A tracked robot's nose and tail are rounded sheet, 57 mm in radius about the wheel axle, and each carries a driving camera with two lamps. This part must hold all three looking level ahead and close the gap to the curved sheet. Measured from the axle's height and the robot's middle, the camera is 9 mm up, and the lamps are 31 mm to each side and 9 mm down. The camera has a 20 mm body and a 24 × 2.5 mm flange; a lamp has a 12 mm body and a 15 mm flange. The tracks reach 75 mm from the axle and should meet a wall first. Expect knocks, mud, sun and hosing; 240 a year.

Three level bores in a curved saddle would take several set-ups to mill, and 240 a year don't justify a mould. Printed in black PA12, the shape costs nothing extra.

A 1.5 mm skin, 108 mm wide, follows the nose, so a bead of sealant can close it all round. Four 4.5 mm holes near the corners, square to the curve, take screws.

The camera's boss is 36 mm across and ends 66 mm from the axle, 9 mm behind the tracks' reach. A recess 28 mm wide and 3 mm deep sinks the camera's flange 0.5 mm below the rim, so a scrape meets nylon before the lens. The lamps sit in 20 mm bosses that end at 62 mm. Bores are 0.2 mm over the bodies, for gluing in. A print can be 0.3 mm out, which would leave a bore 0.1 mm too small for its camera or lamp, so ream all three to 20.2 and 12.2 mm first. A fourth, blind boss lies below the camera.

CAD program (build123d, mm):

```python
"""Camera bezel. Saddle on the nose for the driving camera and its two lamps; the origin lies on the axle."""

import math
from build123d import *

CLEAR = {2: 2.4, 2.5: 2.9, 3: 3.4, 4: 4.5, 5: 5.5, 6: 6.6, 8: 9}
BELLY_R = 57
NOSE_CAMERA_Z, NOSE_LAMP, BEZEL_T, BEZEL_W = 9, (31, -9), 1.5, 108
BEZEL_SCREWS = [(x, angle) for x in (-46, 46) for angle in (42, -26)]
CAMERA_D = 20
LAMP_D = 12
X = Vector(1, 0, 0)
Y = Vector(0, 1, 0)
UP, DOWN = (Align.CENTER, Align.CENTER, Align.MIN), (Align.CENTER, Align.CENTER, Align.MAX)


def polar(radius, angle):
    return radius * math.cos(math.radians(angle)), radius * math.sin(math.radians(angle))


def drill(spots, way, d, depth):
    """Holes from the spots inward; way points out of the face."""
    with Locations(*[Plane(spot, z_dir=way) for spot in spots]):
        Cylinder(d / 2, depth, align=DOWN, mode=Mode.SUBTRACT)


def nose_spot(x, angle, radius):
    """A place on the nose, measured from its axle, and the way out there."""
    way = Vector(0, *polar(1, 180 - angle))
    return X * x + way * radius, way


with BuildPart() as bezel:
    with BuildSketch(Plane.XZ):
        with Locations((0, 7)):
            RectangleRounded(BEZEL_W, 78, 8)
    extrude(amount=BELLY_R + BEZEL_T)
    Cylinder(BELLY_R + BEZEL_T, BEZEL_W, rotation=(0, 90, 0), mode=Mode.INTERSECT)
    for x, z, d, out in [(0, NOSE_CAMERA_Z, 36, 9), (0, -16, 20, 5), *[(side * NOSE_LAMP[0], NOSE_LAMP[1], 20, 5) for side in (-1, 1)]]:
        with Locations(Plane((x, 0, z), z_dir=-Y)):
            Cylinder(d / 2, BELLY_R + out, align=UP)
    Cylinder(BELLY_R, BEZEL_W, rotation=(0, 90, 0), mode=Mode.SUBTRACT)
    drill([(0, -BELLY_R - 9, NOSE_CAMERA_Z)], -Y, CAMERA_D + 0.2, 20)
    drill([(0, -BELLY_R - 9, NOSE_CAMERA_Z)], -Y, CAMERA_D + 8, 3)
    drill([(side * NOSE_LAMP[0], -BELLY_R - 5, NOSE_LAMP[1]) for side in (-1, 1)], -Y, LAMP_D + 0.2, 20)
    for x, angle in BEZEL_SCREWS:
        spot, way = nose_spot(x, angle, BELLY_R + BEZEL_T + 1)
        drill([spot], way, CLEAR[4], 5)

result = bezel.part
```
